Shield the spinning blades of a robotic mower from fingers and shoes at the side, and let standing grass in at the front. The part travels with the motor. Datum: the disc's axis and the blades' underside, z up.

Blade tips run at radius 90, and the disc's bosses reach z = 12. The motor's carrier has its flat underside at z = 21.2. Four M4 screws on a 34 mm circle, at 45° to the fore-and-aft line, pass through steel sleeves 6 mm across, which end at z = 17.2. A hub 22 mm across turns in the middle. A rubber lip, 1.5 mm thick at radius 25 to 27, must be clamped to 1.2 mm under the carrier. The chassis is at z = 26 when the cutter floats up, and the front wheel comes within 100 mm of the axis. At the lowest cut the ground is at z = −20. A broken blade brings 0.6 J. Wet clippings; 30,000 a year.

I make it a shallow dish, open below, moulded in PP, which is tough under a blow and isn't harmed by wet grass.

The wall is 2.5 mm thick and 97 mm in radius. That leaves about 4 mm to the blade tips and 3 mm to the front wheel. The rim ends 6 mm under the blades, so a shoe sliding in from the side meets it first, and 14 mm still remain to the ground at the lowest cut.

At the front, eleven slots 7 mm wide rise 10 mm from the rim, past the blades' plane. Grass stands into them, but a 12 mm test finger doesn't enter.

In the middle a 4 mm pad is level with the sleeves' ends, so the screws tighten on steel and not on plastic. Outside the pad the plate lies 1.2 mm under the carrier and clamps the rubber lip. Twelve low ribs stiffen the top.

The model, in CadQuery:

```python
"""Guard. The blades' underside is at z = 68 here, and the front is toward -x."""

import math
import cadquery as cq

PLATE_H = 8
WALL = 3
CUT_HIGH = 60
BLADE_Z = PLATE_H + CUT_HIGH
GUARD_TOP, GUARD_T, GUARD_R, GUARD_RIM = 88, 2.5, 97, BLADE_Z - 6  # the rim lies 6 mm under the blades at every setting
GUARD_SLOTS, GUARD_SLOT, GUARD_SLOT_STEP = 11, (7, 10), 7.5  # a comb at the front lets grass in, but no finger
CUP_FLOOR = 89.2
BLADE_MOTOR_PCD = 34
SLEEVE = (6, 7)
MOTOR_Z = CUP_FLOOR + WALL


def slope(degrees):
    return math.tan(math.radians(degrees))


def around(radius, count, start=0, x=0):
    turns = [math.radians(start + 360 * k / count) for k in range(count)]
    return [(x + radius * math.cos(a), radius * math.sin(a)) for a in turns]


def pegs(spots, z0, z1, d, draft=0):
    """Round bosses or holes of diameter d at z0, narrowing toward z1."""
    high = z1 - z0
    return [cq.Solid.makeCone(d / 2, d / 2 - high * slope(draft), high, cq.Vector(x, y, z0)) for x, y in spots]


def strip(line, thick, radius):
    """The section of a bent strip along its centre line, with that inside radius."""
    spots = [cq.Vector(*p) for p in line]
    ways = [(b - a).normalized() for a, b in zip(spots, spots[1:])]

    # the ends of the straight runs, each with its direction
    ends = [(spots[0], ways[0])]
    for p, a, b in zip(spots[1:-1], ways, ways[1:]):
        reach = (radius + thick / 2) * math.tan(a.getAngle(b) / 2)
        ends += [(p - a * reach, a), (p + b * reach, b)]
    ends.append((spots[-1], ways[-1]))

    upper = [(p.x - w.y * thick / 2, p.y + w.x * thick / 2) for p, w in ends]
    lower = [(p.x + w.y * thick / 2, p.y - w.x * thick / 2) for p, w in reversed(ends)]

    profile = cq.Workplane("XZ").moveTo(*lower[-1])
    for side in (upper, lower):
        profile = profile.lineTo(*side[0]).lineTo(*side[1])
        for bend_end, run_end in zip(side[2::2], side[3::2]):
            profile = profile.tangentArcPoint(bend_end, relative=False).lineTo(*run_end)
    return profile.close()


AXIS = [(0, 0)]


def motor_screws():
    return around(BLADE_MOTOR_PCD / 2, 4, 45)


GUARD_LINE = [(10, GUARD_TOP - GUARD_T / 2), (77, GUARD_TOP - GUARD_T / 2), (GUARD_R - 2.2, 77), (GUARD_R - 1.3, GUARD_RIM - 0.5)]


def guard_slots():
    wide, high = GUARD_SLOT
    spread = GUARD_SLOT_STEP * (GUARD_SLOTS - 1)
    return (
        cq.Workplane("XY", origin=(0, 0, GUARD_RIM - 1))
        .polarArray(GUARD_R - 2, 180 - spread / 2, spread, GUARD_SLOTS)
        .rect(12, wide)
        .extrude(high + 1, taper=3)
    )


def guard_rib():
    z0, z1 = GUARD_TOP - 1.5, GUARD_TOP + 2
    across = (
        cq.Workplane("YZ")
        .polyline([(-1, z0), (1, z0), (0.8, z1), (-0.8, z1)])
        .close()
        .extrude(GUARD_R)
    )
    return (
        cq.Workplane("XZ")
        .polyline([(47, z0), (76, z0), (66, z1), (52, z1)])
        .close()
        .extrude(5, both=True)
        .intersect(across)
    )


def make_guard():
    """Steel sleeves through it and the floor of the motor's carrier take the motor screws' load."""
    guard = strip(GUARD_LINE, GUARD_T, 4).revolve(360, (0, 0, 0), (0, 1, 0))
    below = cq.Workplane("XY", origin=(0, 0, GUARD_RIM)).circle(GUARD_R + 10).extrude(-10)
    guard = guard.cut(below).cut(guard_slots())

    hub_z = MOTOR_Z - SLEEVE[1]
    hub = cq.Workplane("XY", origin=(0, 0, hub_z)).circle(24).circle(11.3).extrude(CUP_FLOOR - hub_z)
    guard = guard.union(hub)

    rib = guard_rib()
    for k in range(12):
        guard = guard.union(rib.rotate((0, 0, 0), (0, 0, 1), k * 30))

    holes = pegs(AXIS, GUARD_TOP - 4, CUP_FLOOR + 1, 23.4, -0.5)
    holes += pegs(motor_screws(), GUARD_TOP - 4, CUP_FLOOR + 1, SLEEVE[0] + 0.05, -0.5)
    for hole in holes:
        guard = guard.cut(cq.Workplane(obj=hole))
    return guard


result = make_guard()
```
